- Upright of a stereo microscope: guides the slide that carries the head, and holds the focus drive.
- Datum: middle of the front edge at the foot; x right, y back, z up, mm.
- Slide: 60 degree dovetail, 43.9 wide in front, 10 deep; runs from z 1.5 to 241.5. The rack behind it reaches y 23.3.
- The left flank is a separate, adjustable strip, 10 thick, with M4 screws at x -30, z 14 to 254 every 60.
- Stop screws, M4: x 17, z 35 and 129, behind the slide.
- Pinion axis: y 28.5, z 119. Its two bearings must line up: 14 mm spigots, 10 long, one from each side; M4 screws 20 above and below.
- Base pad: 71 x 66; M5 bolts at (±26.5,27), (±23,53); two lamp wires rise at (0,42).
- Cap: z 289, M4 screws at (±23,53).
- Load: 35 N, 124 in front.
- 2,000 a year.

Guide, wire duct and screw walls all run the full height, so one extruded section provides them. It is sawn to 289 mm, milled where it guides, and painted.

The section is 70 x 65 mm. Its channel, 44 mm wide and 25 mm deep, clears the rack by 1.7 mm. The right dovetail flank is milled into the column. The left front stands back 10 mm as a seat for the adjustable strip.

Behind the channel a hollow carries the lamp wires. It leaves 4 mm walls, with thick corners for the M5 and M4 threads. If the column tips about its front edge, the rear bolts take 35 x 124 / 53 = 82 N together.

Both sides are milled, so the bearings' flanges seat parallel. One 14 mm bore runs right across and lines up the spigots. It also breaks through the channel's floor, where the pinion meets the rack. A hole from the front takes a set screw that locks the right spigot. Nothing but the bearings is fixed to the sides, so they have no other holes: one more would be drilled and tapped for nothing, and stay open in a painted face.

The model, in CadQuery:

```python
"""Column."""

from math import radians, tan
import cadquery as cq

SIDES = (1, -1)  # right, left
UP = (0, 0, 1)
DOWN = (0, 0, -1)
FRONT = (0, -1, 0)
RIGHT = (1, 0, 0)
PITCH = {2: 0.4, 2.5: 0.45, 3: 0.5, 4: 0.7, 5: 0.8}


def spots(points, z):
    return [(x, y, z) for x, y in points]


COLUMN_W, COLUMN_D, COLUMN_H, COLUMN_R = 70, 65, 289, 12
CHANNEL_W, CHANNEL_D, GUIDE_T, GUIDE_LAND, DOVETAIL = 44, 25, 10, 4, 60
UNDERCUT = (GUIDE_T - GUIDE_LAND) / tan(radians(DOVETAIL))
HOLLOW = [(17, 29), (31, 36), (31, 44), (17, 47), (17, 61)]
COLUMN_BOLTS, CAP_SCREWS = [(s * x, y) for x, y in ((26.5, 27), (23, 53)) for s in SIDES], [(s * 23, 53) for s in SIDES]
STRIP_SCREWS = [(-30, GUIDE_T, 14 + 60 * k) for k in range(5)]
FOCUS_Y, FOCUS_Z, RISE, DROP = 28.5, 119, 23, 60  # 83 mm of stroke; a 2x auxiliary lens, which works at 40 mm, needs the drop
SLIDE_Z = 61.5
STOP_X = 17
STOP_Z = 39
STOP_GAP = 5.5
STOP_SCREWS = [(STOP_X, CHANNEL_D, SLIDE_Z + STOP_Z + z) for z in (-DROP - STOP_GAP, RISE + STOP_GAP)]
SPIGOT_D = 14
BEARING_SCREWS = [(0, 20), (0, -20)]


def bore(body, places, out, d, depth, lead=1):
    """Holes that start on a face that looks toward out."""
    for place in places:
        drill = cq.Workplane(cq.Plane(origin=place, normal=out)).workplane(offset=lead).circle(d / 2).extrude(-(depth + lead))
        body = body.cut(drill)
    return body


def tap(body, places, out, d, depth):
    """A blind tapped hole, drilled three pitches deeper."""
    body = bore(body, places, out, d, depth)
    return bore(body, places, out, d - PITCH[d], depth + 3 * PITCH[d], 0)


def both(half):
    """An outline from its right half."""
    return half + [(-x, y) for x, y in half[::-1]]


def dovetail(side, gap):
    """One flank of the guide, from front to back."""
    x = CHANNEL_W / 2 + gap
    return [(side * x, 0), (side * x, GUIDE_LAND), (side * (x + UNDERCUT), GUIDE_T)]


def column_section():
    """The guide is milled, and so are both sides, which set the focus bearings in line."""
    x, half = CHANNEL_W / 2, COLUMN_W / 2
    return [(-half, GUIDE_T), (-x, GUIDE_T), (-x, CHANNEL_D), (x, CHANNEL_D), (x, GUIDE_T),
            *dovetail(1, 0)[::-1], (half, 0), (half, COLUMN_D), (-half, COLUMN_D)]


column = (
    cq.Workplane("XY")
    .polyline(column_section()).close()
    .extrude(COLUMN_H)
    .edges("|Z and >Y").fillet(COLUMN_R)
    .edges("|Z and <Y and >X").fillet(1)
)
column = column.cut(cq.Workplane("XY").polyline(both(HOLLOW)).close().extrude(COLUMN_H))
column = bore(column, [(COLUMN_W / 2, FOCUS_Y, FOCUS_Z)], RIGHT, SPIGOT_D, COLUMN_W)
for s in SIDES:
    screws = [(s * COLUMN_W / 2, FOCUS_Y + y, FOCUS_Z + z) for y, z in BEARING_SCREWS]
    column = tap(column, screws, (s, 0, 0), 4, 8)
column = tap(column, spots(COLUMN_BOLTS, 0), DOWN, 5, 13)
column = tap(column, spots(CAP_SCREWS, COLUMN_H), UP, 4, 10)
column = tap(column, STRIP_SCREWS, FRONT, 4, 8)
column = bore(column, STOP_SCREWS, FRONT, 4, 6)
column = bore(column, [(30, 0, FOCUS_Z)], FRONT, 4, FOCUS_Y - 6)

result = column
```
